The satellite antenna and compass of a quadcopter must stand away from its motor currents. The mast carries them in a round housing of about 60 g.
- Below: a foot whose shoulder lies 7.3 mm above the deck and 374 mm above the ground. Above: the housing, 23 mm tall, with its antenna board 6 mm above its own shoulder.
- Both are sintered PA12 and have a spigot 22.7 mm in diameter and 16 mm long, bored to 12 mm, with an M3 thread 5 mm from the shoulder. The foot's faces forward, the housing's faces rearward.
- The antenna board must be at least 130 mm above the deck, and the aircraft under 600 mm high.
- A 2.2 mm cable runs up inside.
- Two-bladed rotors turn at up to 6,000 rpm, and the mast must not resonate with them. Landings reach 3 g.
- 120 a year, used outdoors.

Height and stiffness decide this piece; strength hardly matters, since 60 g at 3 g is under 2 N. The limits allow a length between 117 and 203 mm. I take 131 mm, which puts the antenna board 144 mm above the deck.

Aluminium doesn't disturb the compass, and it takes cross holes well. A stock size of 25 x 1 mm slides over the spigots with 0.3 mm of play. Its tip stiffness is 3 x 69,000 x 5,440 / 131³ = 500 N/mm, so with 60 g on top the tube alone would swing at about 460 Hz. The rotors reach 100 Hz and their blades pass at up to 200 Hz, so the tube is stiff enough.

The whole mast isn't. The foot's spigot takes the tube's moment as a couple over its 16 mm. Its bending and shear, with a modulus of 1,700 N/mm², let the tip move 0.014 mm per newton, against the tube's 0.002. That leaves about 60 N/mm and 160 Hz, which the blades meet at 4,800 rpm, and the play lowers it further. Before the mast is made, the foot must change to aluminium and the tube must be bonded to both spigots. Tapped on the aircraft, the housing must then ring above 250 Hz; if it doesn't, the wall that carries the foot must be stiffened too.

It is sawn to length, drilled in a jig and anodised. One 3.4 mm hole at each end, through one wall and on opposite sides, takes the screw that holds the spigot. Two rows of 2 mm vent holes, six and twelve cross drillings, go through both walls.

The part in FreeCAD (millimetres):

```python
"""Mast. Z runs up from the foot's shoulder, and the front is toward -Y."""

import math
import FreeCAD as App
import Part
from FreeCAD import Vector

CLEAR3 = 3.4
MAST_D = 25
MAST_WALL = 1
MAST_L = 131
MAST_SCREW_Z = 5
MAST_VENT_D, MAST_VENT_TOP, MAST_VENT_ROWS = 2, 115, ((15, 18, 6), (-75, 9, 12))  # each row: angle from the front, pitch, count
Y = Vector(0, 1, 0)
OVER = 1  # the holes start and end this far outside the tube


def turned(x, y, angle):
    a = math.radians(angle)
    return x * math.cos(a) - y * math.sin(a), x * math.sin(a) + y * math.cos(a)


MAST_HOLES = [(CLEAR3, MAST_SCREW_Z, Y, False), (CLEAR3, MAST_L - MAST_SCREW_Z, -Y, False),
              *[(MAST_VENT_D, MAST_VENT_TOP - k * pitch, Vector(*turned(0, 1, angle), 0), True) for angle, pitch, count in MAST_VENT_ROWS for k in range(count)]]
d = MAST_D
wall = MAST_WALL
length = MAST_L
cross = MAST_HOLES

part = Part.makeCylinder(d / 2, length).cut(Part.makeCylinder(d / 2 - wall, length))
for size, z, way, both in cross:
    start = Vector(0, 0, z) - way * (d / 2 + OVER)
    depth = d + 2 * OVER if both else d / 2 + OVER
    part = part.cut(Part.makeCylinder(size / 2, depth, start, way))

result = part
Part.show(result)
```
